A robot's battery hangs beneath its equipment box and must come out downward for service. The pack is 200 mm long, 136 wide and 68 high, with its lower edges chamfered 2 mm, and weighs 2.2 kg. An 8 mm foam pad on its top should be squeezed to about 5 mm against the box floor. That floor has M5 threads at 34 mm fore and aft of the pack's centre and 80.5 mm to either side. A plug 24 mm wide and 16 mm high enters one end, centred 43 mm above the pack's underside. Design the part that holds the pack, for 50 robots a year, for shocks of 5 g (108 N) off kerbs, and for road spray.

The pack needs support below and on four sides, but little strength: 108 N at the worst shock. One piece of 1.9 mm aluminium 5052-H32, laser cut and bent, does it.

A strap 96 mm wide runs under the pack, up both long sides and out into 18 mm flanges, where four M5 screws meet the threads in the floor. It is deep enough to leave 5.1 mm above the pack, so tightening the screws squeezes the pad and stops rattle. Clearance is 0.6 mm at each side and 0.5 mm at each end.

The ends turn up only 26 mm. Their tops stand 24 mm above the pack's underside, and the plug's lower edge is at 35 mm, so it can be pulled with the tray in place.

Three slots of 80 x 30 mm in the floor save weight and drain spray. Windows in the sides leave 40 mm of strap width, ample for 54 N a side. Tumbling takes off the edges that hands meet.

CAD program (build123d, mm):

```python
"""Battery tray. x runs along the pack, and x = y = 0 at its centre; z is the height above the ground: 271.9 at the pack's underside, 345 at the box floor's."""

from build123d import *

THICK = 1.9
FLANGE = 18
LOWER_Z = 345
TRAY_Z = 270
BATTERY, TRAY_SCREWS = (200, 136, 68), [(x, y) for x in (-34, 34) for y in (-80.5, 80.5)]
CLEAR = {2: 2.4, 2.5: 2.9, 3: 3.4, 4: 4.5, 5: 5.5, 6: 6.6}


def outline(points, radius=0):
    """A closed outline; a third number rounds that corner, radius all the others."""
    with BuildSketch() as sketch:
        with BuildLine():
            Polyline(*[p[:2] for p in points], close=True)
        make_face()
        for p in points:
            if r := (p[2] if len(p) > 2 else radius):
                fillet(sketch.vertices().sort_by_distance((*p[:2], 0))[0], r)
    return sketch.face()


def prism(face, axis, start, end):
    """An outline drawn in (y, z), (x, z) or (x, y), run along x, y or z."""
    plane, way = {"x": (Plane.YZ.offset(start), (1, 0, 0)), "y": (Plane.XZ.offset(-start), (0, 1, 0)), "z": (Plane.XY.offset(start), (0, 0, 1))}[axis]
    return Solid.extrude(plane * face, Vector(way) * (end - start))


def rod(d, axis, at, start, end):
    """A cylinder along x, y or z through the point at of the two other axes."""
    return prism(Face(Wire.make_circle(d / 2, Plane((*at, 0)))), axis, start, end)


def shifted(points, by):
    """A polyline moved to its right by the distance by, with mitred corners."""
    ways = [(Vector(*b[:2]) - Vector(*a[:2])).normalized() for a, b in zip(points, points[1:])]
    out = []
    for p, a, b in zip(points, [ways[0], *ways], [*ways, ways[-1]]):
        step = Vector(a.Y + b.Y, -a.X - b.X) * (by / (1 + a.dot(b)))
        out.append((p[0] + step.X, p[1] + step.Y))
    return out


def rounded_box(x, y, radius):
    return outline([(x[0], y[0]), (x[1], y[0]), (x[1], y[1]), (x[0], y[1])], radius)


def drill(axis, points, d, start, end):
    """Feature: plain holes."""
    add([rod(d, axis, p, start, end) for p in points], mode=Mode.SUBTRACT)


def slot_face(length, width, turned=0):
    with BuildSketch() as sketch:
        SlotOverall(length, width, rotation=turned)
    return sketch.face()


def bent(points, t, radius=None):
    """The section of a bent sheet: points run along one face, the metal lies to their right; the inside radius is t unless given."""
    other, radius = shifted(points, t), radius or t
    outer = [(Vector(*b) - Vector(*a)).cross(Vector(*c) - Vector(*b)).Z < 0 for a, b, c in zip(points, points[1:], points[2:])]
    radii = lambda side: [0, *(radius + t if o == side else radius for o in outer), 0]
    return outline([(*p, r) for p, r in zip(points, radii(True))] + [(*p, r) for p, r in zip(other, radii(False))][::-1])


def hat(low, high, floor, top):
    """A channel's section with its flanges turned outward."""
    return bent([(high + FLANGE, top - THICK), (high, top - THICK), (high, floor), (low, floor), (low, top - THICK), (low - FLANGE, top - THICK)], THICK)


x, y = BATTERY[0] / 2 + 0.5 + THICK, BATTERY[1] / 2 + 0.6 + THICK
with BuildPart() as tray:
    add(prism(hat(-y, y, TRAY_Z, LOWER_Z), "x", -48, 48))
    add(prism(bent([(x, TRAY_Z + 26), (x, TRAY_Z), (-x, TRAY_Z), (-x, TRAY_Z + 26)], THICK), "y", -y + 2 * THICK + 0.5, y - 2 * THICK - 0.5))
    drill("z", TRAY_SCREWS, CLEAR[5], LOWER_Z - 3, LOWER_Z)
    add([prism(Pos(at, 0) * slot_face(80, 30, 90), "z", TRAY_Z - 1, TRAY_Z + 3) for at in (-60, 0, 60)], mode=Mode.SUBTRACT)
    add(prism(rounded_box((-28, 28), (TRAY_Z + 18, LOWER_Z - 20), 10), "y", -y, y), mode=Mode.SUBTRACT)

result = tray.part
```
